This cover hides the outside of a robot's upper arm, with its cables and elbow motor. Datum: shoulder axis on the arm plate's inner face; u rearward, v toward the elbow, depth outward.

- The plate is 8 mm thick. Its foot has radius 29.7 at (0, 0), its head 28.7 at (0, 156).
- Its rear flank has radius 747.7 about (−716.5, 46.3), its front flank 1,402.3 about (−1,425.9, 132.3).
- M2 threads enter both flanks at depth 4, at v 15, 70 and 114.
- A slot in the plate lies at (24, 32), 5×16.
- Cables reach depth 24. Beside the motor's flats they climb on to its circuit board, within 26 mm of the elbow axis.
- At the elbow, a 57 mm flange and its screw heads reach depth 21.5. The motor, 52 mm across corners, and its circuit board reach 60.

The arm swings past people's hands, so no sharp edges. It must come off without disturbing the drive. 200 a year.

The cover carries nothing, so it is a thin shell. PA12 powder printing makes the bowed tray and the deep cap in one piece, without a mould that 200 a year would not repay.

The tray has 2 mm walls, 28 mm deep, and wraps the plate's edge with a 0.3 mm gap. Only the motor needs more depth, so a 57 mm round cap rises there by another 34.5 mm. Its 1.8 mm wall leaves 0.7 mm round the motor's corners. The wider flange stays down in the tray.

Six countersunk M2 screws enter the flanks, which keeps the outer face plain. Beside each screw a 2 mm rib rests on the plate and sets the depth, so the screws only hold. The edges of the outer face and of the cap are rounded to 1.5 mm. The rear rim has a notch 3 mm deep beside the plate's slot, with its corners rounded to 1.4 mm. Hands reach the rim's outer edge too, all along the neck, and a square one would be sharp. So it is rounded to 1 mm, notch included. That leaves 1 mm of the wall flat, and ends 0.75 mm short of the screws' countersinks.

The model, in CadQuery:

```python
"""Arm cover. A tray round the plate, with a cap over the elbow motor.
Here x is u, z is v, and y is the depth plus 51."""

import math
import cadquery as cq


def polar(r, angle, centre=(0, 0)):
    return (centre[0] + r * math.cos(math.radians(angle)), centre[1] + r * math.sin(math.radians(angle)))


UPPER_ARM = 156
SCREW_CLEAR, SCREW_HEAD = 2.4, 4.5  # head: of the countersunk screw
WALL = 2
ARM_Y, ARM_T = 51, 8
ARM_BACK = ARM_Y + ARM_T
ARM_FOOT_R, ARM_HEAD_R, ARM_OUTSIDE = 32, 31, 79
ARM_REAR_R, ARM_REAR_AT, ARM_FRONT_R, ARM_FRONT_AT = 750, -3.7, 1400, 174.7  # flanks, and where they leave the foot
ARM_REAR_CENTRE, ARM_FRONT_CENTRE = polar(ARM_FOOT_R - ARM_REAR_R, ARM_REAR_AT), polar(ARM_FOOT_R + ARM_FRONT_R, ARM_FRONT_AT)
CAP_R, CAP_END = 28.5, 113.5
ARM_SLOT_AT = (24, 32)
ARM_SLOT_L = 16
RIM_NOTCH_DEPTH = 3
ARM_SCREW_V = (15, 70, 114)
J3 = (0, UPPER_ARM)
HOUSING_WALL = 1.8


def side(y):
    """Sketch in x, z; extrudes toward -y."""
    return cq.Workplane("XZ", origin=(0, y, 0))


def flank(centre, r, v):
    """The point of an arm's flank at height v."""
    return (centre[0] + math.sqrt(r * r - (v - centre[1]) ** 2), v)


def arm_outline(inset):
    """A round foot and head, joined by a neck that bows to the rear."""
    r, rear, fore = ARM_FOOT_R - inset, (ARM_REAR_CENTRE, ARM_REAR_R - inset), (ARM_FRONT_CENTRE, ARM_FRONT_R + inset)
    corners = cq.selectors.BoxSelector((-50, UPPER_ARM - 25, -1), (50, UPPER_ARM - 5, 1))
    return (
        cq.Sketch()
        .arc(polar(r, ARM_FRONT_AT), (0, -r), polar(r, ARM_REAR_AT))
        .arc(polar(r, ARM_REAR_AT), flank(*rear, UPPER_ARM / 2), flank(*rear, UPPER_ARM))
        .segment(flank(*rear, UPPER_ARM), flank(*fore, UPPER_ARM))
        .arc(flank(*fore, UPPER_ARM), flank(*fore, UPPER_ARM / 2), polar(r, ARM_FRONT_AT))
        .assemble()
        .push([J3])
        .circle(ARM_HEAD_R - inset)
        .reset()
        .clean()
        .vertices(corners)
        .fillet(8 + inset)
        .reset()
    )


def arm_screws():
    """Places along both flanks, square to them, in the middle of the plate's edge."""
    places = []
    for centre, r, out in ((ARM_REAR_CENTRE, ARM_REAR_R, 1), (ARM_FRONT_CENTRE, ARM_FRONT_R, -1)):
        for v in ARM_SCREW_V:
            angle = math.degrees(math.asin((v - centre[1]) / r))
            (u, w), (du, dw) = polar(r, angle, centre), polar(out, angle)
            places.append(cq.Location(cq.Plane(origin=(u, ARM_Y + ARM_T / 2, w), xDir=(0, 1, 0), normal=(du, 0, dw))))
    return places


cover = side(ARM_OUTSIDE).placeSketch(arm_outline(0)).extrude(ARM_OUTSIDE - ARM_Y)
cover = cover.edges(">Y").fillet(1.5)
cover = cover.union(side(CAP_END).center(*J3).circle(CAP_R).extrude(CAP_END - ARM_OUTSIDE))
cover = cover.edges(">Y").fillet(1.5)
cover = cover.cut(side(ARM_OUTSIDE - WALL).placeSketch(arm_outline(WALL)).extrude(ARM_OUTSIDE - WALL - ARM_Y))
cover = cover.cut(
    side(CAP_END - HOUSING_WALL).center(*J3).circle(CAP_R - HOUSING_WALL).extrude(CAP_END - ARM_OUTSIDE + WALL)
)

# the rim is notched beside the plate's slot
cover = cover.cut(side(ARM_Y).center(*ARM_SLOT_AT).rect(ARM_FOOT_R, ARM_SLOT_L + 2).extrude(-RIM_NOTCH_DEPTH))
cover = cover.edges("|X").fillet(1.4)  # the notch's corners, so that the rim's outer edge runs smoothly through it
cover = cover.edges("<Y").edges("<Z").fillet(1)  # that edge: from the foot, the rounding follows it all the way

# ribs rest on the plate
rib = (
    cq.Workplane("XY", origin=(ARM_T / 2, 0, -1 - 3.5))
    .box(ARM_OUTSIDE - ARM_BACK - 1, WALL, 3.5, centered=(False, True, False))
)
# a countersunk hole, open above the wall
screw = (
    cq.Workplane("XZ")
    .polyline([
        (0, 0.95),
        (SCREW_HEAD / 2, 0.95),
        (SCREW_HEAD / 2, -0.05),
        (SCREW_CLEAR / 2, -0.05 - (SCREW_HEAD - SCREW_CLEAR) / 2),
        (SCREW_CLEAR / 2, -0.05 - (WALL + 0.1)),
        (0, -0.05 - (WALL + 0.1)),
    ])
    .close()
    .revolve(360, (0, 0, 0), (0, 1, 0))
)
for place in arm_screws():
    cover = cover.union(cq.Workplane(obj=rib.val().moved(place)))
    cover = cover.cut(cq.Workplane(obj=screw.val().moved(place)))

result = cover
```
